- Closes the rear of an underwater vehicle's hull round its propulsion motor, which may shed 100 W.
- Datum: the seam with the tail cone, aft positive; clocks from the top, growing toward port.
- Tail cone: bore 62 mm, 12 mm deep, open ahead of that. Six M3 threads on a 70 mm circle from 15°; a 3 mm dowel at 45° on that circle stands out 3.5 mm. The hull is 80.2 mm across here and tapers at 15.5° a side.
- Motor carrier: 46 mm diameter from -14 to 45 mm, then a 27 mm nose to 61.5 mm. Its flange sits at -14 mm, with four M2.5 screws on a 52.4 mm circle from 0°.
- Can at the rear: its face is at 72 mm, and its 30 mm spigot, with O-rings, enters 9.5 mm. Five M2.5 screws on a 36 mm circle from 4° reach 6 mm in. The hull is 44 mm across there.
- Sea water at 3.0 MPa outside. 120 needed yearly.

The motor's heat has to reach the sea through this piece, so it is one thick body of 6061-T6, turned and bored from bar. The thinnest wall, 4.4 mm at the end of the carrier's bore, sees only 3.0 × 27.4 / 4.4 = 19 MPa. That leaves metal to spare for cooling grooves.

There are eighteen grooves, 3 mm wide, in threes between the screw pockets. They leave at least 5.5 mm over the carrier's bore. Each three are sunk in one direction, so one set-up mills them together.

The front spigot has two O-ring grooves. The six screws sit in pockets outside these seals. The pockets are drilled from the flat rear end before the cone is turned, so the drill doesn't start on a slope. A 20 mm radius blends the cone into the neck. Hard anodising covers the can's seat too.

The model, in FreeCAD:

```python
"""Thruster housing. Z points aft, with the seam to the tail cone at z = 324; X points to the top, and Y to port."""

import math

import FreeCAD as App
import Part
from FreeCAD import Vector

HULL_R = 75
CYLINDER_END = 138
HULL_ARCS = [(400, 11), (900, 15.5)]  # radius, and the slope at which it ends; the last slope runs on as a cone
NECK_R, NECK_BLEND = 22, 20
HOUSING_FRONT = 324
HOUSING_END = 396
EDGE = 0.2  # the edges at the seams and O-ring grooves are broken, for hands and seals
PITCH = {2.5: 0.45, 3: 0.5, 4: 0.7, 8: 1, 12.7: 1.27, 32: 1}
CLEARANCE = {2.5: 2.9, 3: 3.4, 4: 4.5}
GLAND = {1.5: (1.25, 2), 2: (1.5, 2.7), 2.5: (2, 3.4)}  # O-ring cord: depth and width of its groove
FIT = 0.03
OXIDE = 0.02
HULL_FIT = FIT + 2 * OXIDE
DOWEL_D = 3
DOWEL_DEPTH = 4.5
POCKET_D, POCKET_DEPTH = 6.8, 10
TAIL_SCREW_R, TAIL_CLOCKS = 35, range(15, 360, 60)
TAIL_SPIGOT_R, TAIL_SPIGOT, TAIL_SEALS, TAIL_CORD = 31, 310, (315, 320.3), 2
DOWEL_CLOCK = 45
GROOVE_W, GROOVE_FRONT, GROOVE_END, GROOVE_FLOOR = 3, 335, 366, 29
GROOVE_CLOCKS, GROOVE_FAN = [a + 30 for a in TAIL_CLOCKS], (-15, 0, 15)  # three between two pockets, all sunk along the middle one's radius
CARRIER_R = 23
CARRIER_WALL = 369
CARRIER_SCREW_R, CARRIER_CLOCKS = 26.2, range(0, 360, 90)
CAN_SPIGOT_R = 15
CAN_SCREW_R = 18
CAN_CLOCKS = range(4, 360, 72)


def hull_knots():
    """Ends of the hull's arcs: radius, station, arc radius, and the arc's centre."""
    r, x, slope, knots = HULL_R, CYLINDER_END, 0, []
    for arc, end in HULL_ARCS:
        centre = (r - arc * math.cos(slope), x - arc * math.sin(slope))
        slope = math.radians(end)
        r, x = centre[0] + arc * math.cos(slope), centre[1] + arc * math.sin(slope)
        knots.append((r, x, arc, centre))
    return knots


def hull_r(x):
    if x <= CYLINDER_END:
        return HULL_R
    for r, end, arc, centre in hull_knots():
        if x <= end:
            return centre[0] + math.sqrt(arc**2 - (x - centre[1]) ** 2)
    return r - (x - end) * math.tan(math.radians(HULL_ARCS[-1][1]))


def seal_grooves(r, stations, cord):
    """O-ring grooves in a spigot: floor radius, middle, width."""
    return [(r - GLAND[cord][0], z, GLAND[cord][1]) for z in stations]


def polar(r, clock):
    return r * math.cos(math.radians(clock)), r * math.sin(math.radians(clock))


TAPER = math.radians(HULL_ARCS[-1][1])
NECK_FRONT = HOUSING_FRONT + (hull_r(HOUSING_FRONT) - NECK_R) / math.tan(TAPER) + NECK_BLEND * math.tan(TAPER / 2)
BLEND_FRONT = NECK_FRONT - NECK_BLEND * math.sin(TAPER)
HOUSING_OUT = [(TAIL_SPIGOT_R - 0.6, TAIL_SPIGOT), (TAIL_SPIGOT_R - HULL_FIT, TAIL_SPIGOT + 1.5), (TAIL_SPIGOT_R - HULL_FIT, HOUSING_FRONT),
               (hull_r(HOUSING_FRONT + EDGE) - EDGE, HOUSING_FRONT), (hull_r(HOUSING_FRONT + EDGE), HOUSING_FRONT + EDGE),
               (hull_r(BLEND_FRONT), BLEND_FRONT)]
NECK_OUT = [(NECK_R, NECK_FRONT), (NECK_R, HOUSING_END - EDGE), (NECK_R - EDGE, HOUSING_END)]
HOUSING_IN = [(CARRIER_R + 0.5, TAIL_SPIGOT), (CARRIER_R, TAIL_SPIGOT + 0.5), (CARRIER_R, CARRIER_WALL + 1), (CAN_SPIGOT_R, CARRIER_WALL + 1),
              (CAN_SPIGOT_R, HOUSING_END - 1.2), (CAN_SPIGOT_R + 0.45, HOUSING_END)]


def revolved(wire):
    return Part.Face(wire).revolve(Vector(0, 0, 0), Vector(0, 0, 1), 360)


def housing():
    """The turned body, with the neck blended into the hull's cone."""
    points = [Vector(r, 0, z) for r, z in [*NECK_OUT, *HOUSING_IN[::-1], *HOUSING_OUT]]
    middle = Vector(NECK_R + NECK_BLEND * (1 - math.cos(TAPER / 2)), 0, NECK_FRONT - NECK_BLEND * math.sin(TAPER / 2))
    blend = Part.Arc(points[-1], middle, points[0]).toShape()
    return revolved(Part.Wire([*Part.makePolygon(points).Edges, blend]))


def hull_grooves(r, stations, cord):
    """O-ring grooves in a spigot of the hull, with their edges broken."""
    lip = r - HULL_FIT
    grooves = []
    for floor, z, width in seal_grooves(r, stations, cord):
        front, back = z - width / 2, z + width / 2
        loop = [(lip + EDGE, front - 2 * EDGE), (lip + EDGE, back + 2 * EDGE), (lip - EDGE, back),
                (floor, back), (floor, front), (lip - EDGE, front), (lip + EDGE, front - 2 * EDGE)]
        grooves.append(revolved(Part.makePolygon([Vector(x, 0, y) for x, y in loop])))
    return grooves


def sink(places, d, depth, above=0):
    """A flat-bottomed hole down from each place."""
    return [Part.makeCylinder(d / 2, depth + above, point - up * depth, up) for point, up in places]


def tapped(places, size, thread, depth):
    return sink(places, size, thread, 0.2) + sink(places, size - PITCH[size], depth)


def axial(r, clocks, z, aft=True):
    """Places on a bolt circle, looking aft or forward: point and direction."""
    return [(Vector(*polar(r, a), z), Vector(0, 0, 1 if aft else -1)) for a in clocks]


def groove_line(fan):
    """A cooling groove whose middle radius is along X: the two centres of its floor."""
    ends = (GROOVE_FRONT + GROOVE_W / 2, GROOVE_END + GROOVE_W / 2)
    return [Vector(polar(GROOVE_FLOOR, fan)[0], polar(hull_r(z), fan)[1], z) for z in ends]


def slot(front, back, width, height):
    """A round-ended slot between two centres, sunk along X."""
    cap = (back - front).normalize() * (width / 2)
    side = Vector(1, 0, 0).cross(cap)
    outline = Part.Wire([
        Part.LineSegment(front + side, back + side).toShape(),
        Part.Arc(back + side, back + cap, back - side).toShape(),
        Part.LineSegment(back - side, front - side).toShape(),
        Part.Arc(front - side, front - cap, front + side).toShape(),
    ])
    return Part.Face(outline).extrude(Vector(height, 0, 0))


part = housing()
part = part.cut(hull_grooves(TAIL_SPIGOT_R, TAIL_SEALS, TAIL_CORD))

pockets = axial(TAIL_SCREW_R, TAIL_CLOCKS, HOUSING_FRONT + POCKET_DEPTH)
part = part.cut(sink(pockets, POCKET_D, 0, 30))
part = part.cut(sink(pockets, CLEARANCE[3], POCKET_DEPTH))
part = part.cut(sink(axial(TAIL_SCREW_R, [DOWEL_CLOCK], HOUSING_FRONT, aft=False), DOWEL_D + 0.1, DOWEL_DEPTH))

for fan in GROOVE_FAN:
    groove = slot(*groove_line(fan), GROOVE_W, 10)
    part = part.cut([groove.rotated(Vector(0, 0, 0), Vector(0, 0, 1), a) for a in GROOVE_CLOCKS])

part = part.cut(tapped(axial(CARRIER_SCREW_R, CARRIER_CLOCKS, TAIL_SPIGOT, aft=False), 2.5, 5.5, 7))
part = part.cut(tapped(axial(CAN_SCREW_R, CAN_CLOCKS, HOUSING_END), 2.5, 7, 8.5))

result = part.removeSplitter()
Part.show(result)
```
